Behind a window in a robot's service door, a glowing status panel needs a housing, 200 a year. Take the window's centre on the door's outer skin as datum. The window is 225 × 125 mm with 20 mm corners, in a gently curved wall 3 mm thick. An opal lens, 224.4 × 124.4 mm and as thick as the wall, lies flush in it and must be carried from behind. The LED board is 170 × 100 mm, with screw holes at ±80 and ±45 mm; its LEDs lie within 148 × 84 mm and should blend into an even glow. The cord that limits the door's swing ends here too, on an M4 screw 65.5 mm above the centre. There are 40 mm of room behind the skin.

One piece must hold lens, board and cord, and fit a curved wall. Printed in nylon powder, it gets bosses and a curved front face without any tool, and left white it throws the light forward.

A flange of 243 × 143 mm is bonded to the door around the window; its face follows the wall's curve with 0.1 mm for glue. The box inside it is 217 × 117 mm, so the lens rests on a ledge 3.7 mm wide all round.

Depth blends the light. The board sits behind the box, 28 mm from the skin, which leaves 25 mm between board and lens. The 2 mm floor is open over 148 × 84 mm, and four 8 mm bosses take tapping screws.

The cord's boss, 11 mm thick with a hole for an M4 insert, stands on the flange above the box, so its pull goes straight into the door and not through the thin walls.

CAD program (FreeCAD, mm):

```python
"""Rear light box. Bonded behind a status window; it carries the lens in front and the LED board behind."""

import math
import FreeCAD as App
import Part
from FreeCAD import Vector

WALL = 3
BOND = 0.1
SIDE_DRAFT, CROWN = 1.3, 9  # the flanks fall away from y = 0; front and rear are crowned
BODY_ROWS = [(262, 271, -290, 270, 36, 85), (668, 235, -259, 238, 36, 78), (990, 189, -204, 203, 36, 66)]
REAR_PANEL, PANEL_CORNER = (225, 125, 458), 20  # wide, high, centre height
STAY_BOSS = (0, 65.5, -18)
STATUS_BOARD = ((170, 100), [(x, y) for x in (-80, 80) for y in (-45, 45)])
LIGHT_BOX = 28
Y = Vector(0, 1, 0)
Z = Vector(0, 0, 1)
FAR = 2100


def rod(d, z0, z1, at=((0, 0),)):
    """Cylinders from z0 to z1 along the Z of each place."""
    return [Part.makeCylinder(d / 2, z1 - z0, Vector(x, y, z0)) for x, y in at]


def rounded(wide, high, radius, start, end):
    """A centred block from start to end along Z, with round upright edges."""
    block = Part.makeBox(wide, high, end - start, Vector(-wide / 2, -high / 2, start))
    upright = [e for e in block.Edges if e.BoundBox.ZLength > (end - start) / 2]
    return block.makeFillet(radius, upright)


def corner(half, reach, radius):
    """The round between a crown and a flank: its end on the crown, its middle and its end on the flank."""
    draft = math.radians(SIDE_DRAFT)
    t = math.tan(draft)
    nose = half - (reach - CROWN) * t
    crown_r = (nose**2 + CROWN**2) / (2 * CROWN)
    crown_y = reach - crown_r
    # the centre lies radius inside both the flank and the crown
    b = half - radius / math.cos(draft) - crown_y * t
    k = 1 + t**2
    rise = (b * t + math.sqrt((b * t) ** 2 - k * (b**2 - (crown_r - radius) ** 2))) / k
    x, y = b - rise * t, crown_y + rise
    on_crown = math.atan2(rise, x)
    return [
        (x + radius * math.cos(a), y + radius * math.sin(a))
        for a in (on_crown, (on_crown + draft) / 2, draft)
    ]


def plan(row, inset=0):
    """The outline of one row seen from above."""
    z, half, front, rear, front_r, rear_r = row
    half, front, rear = half - inset, front + inset, rear - inset
    f1, f2, f3 = [Vector(x, -y, z) for x, y in corner(half, -front, front_r - inset)]
    r1, r2, r3 = [Vector(x, y, z) for x, y in corner(half, rear, rear_r - inset)]
    right, left = Vector(half, 0, z), Vector(-half, 0, z)

    def opposite(p):
        return Vector(-p.x, p.y, p.z)

    curves = [
        Part.Arc(opposite(f1), Vector(0, front, z), f1),
        Part.Arc(f1, f2, f3),
        Part.LineSegment(f3, right),
        Part.LineSegment(right, r3),
        Part.Arc(r3, r2, r1),
        Part.Arc(r1, Vector(0, rear, z), opposite(r1)),
        Part.Arc(opposite(r1), opposite(r2), opposite(r3)),
        Part.LineSegment(opposite(r3), left),
        Part.LineSegment(left, opposite(f3)),
        Part.Arc(opposite(f3), opposite(f2), opposite(f1)),
    ]
    return Part.Wire([c.toShape() for c in curves])


def hull(inset=0):
    """The white body, or what lies that far inside its skin."""
    return Part.makeLoft([plan(row, inset) for row in BODY_ROWS], True, False, False, 8)


def on_skin(body, inside, way):
    """The place where a line from inside leaves the body: Z is the normal, X is level."""
    line = Part.makeLine(inside, inside + way * FAR)
    point = max((v.Point for v in body.common(line).Vertexes), key=lambda p: p.dot(way))
    spot = Part.Vertex(point)
    face = min(body.Faces, key=lambda f: f.distToShape(spot)[0])
    normal = face.normalAt(*face.Surface.parameter(point))
    x = Z.cross(normal)
    return App.Placement(point, App.Rotation(x, normal.cross(x), normal, "ZXY"))


wide, high, height = REAR_PANEL
place = on_skin(hull(), Vector(0, 0, height), Y)

body = rounded(wide + 18, high + 18, PANEL_CORNER + 9, -8, 0)
body = body.fuse(rounded(wide - 4, high - 4, PANEL_CORNER - 2, -LIGHT_BOX, -8))
body = body.cut(rounded(wide - 8, high - 8, PANEL_CORNER - 4, 2 - LIGHT_BOX, 0))
body = body.cut(rounded(148, 84, 5, -LIGHT_BOX, 0))
body = body.fuse(rod(8, -LIGHT_BOX, 10 - LIGHT_BOX, STATUS_BOARD[1])).removeSplitter()
body = body.cut(rod(2.2, -LIGHT_BOX, 10 - LIGHT_BOX, STATUS_BOARD[1]))
body = body.fuse(rod(11, STAY_BOSS[2], -4, [STAY_BOSS[:2]])).removeSplitter()
body = body.cut(rod(5, STAY_BOSS[2], -8, [STAY_BOSS[:2]]))
body = body.common(hull(WALL + BOND).transformed(place.inverse().toMatrix()))

result = body.removeSplitter()
Part.show(result)
```
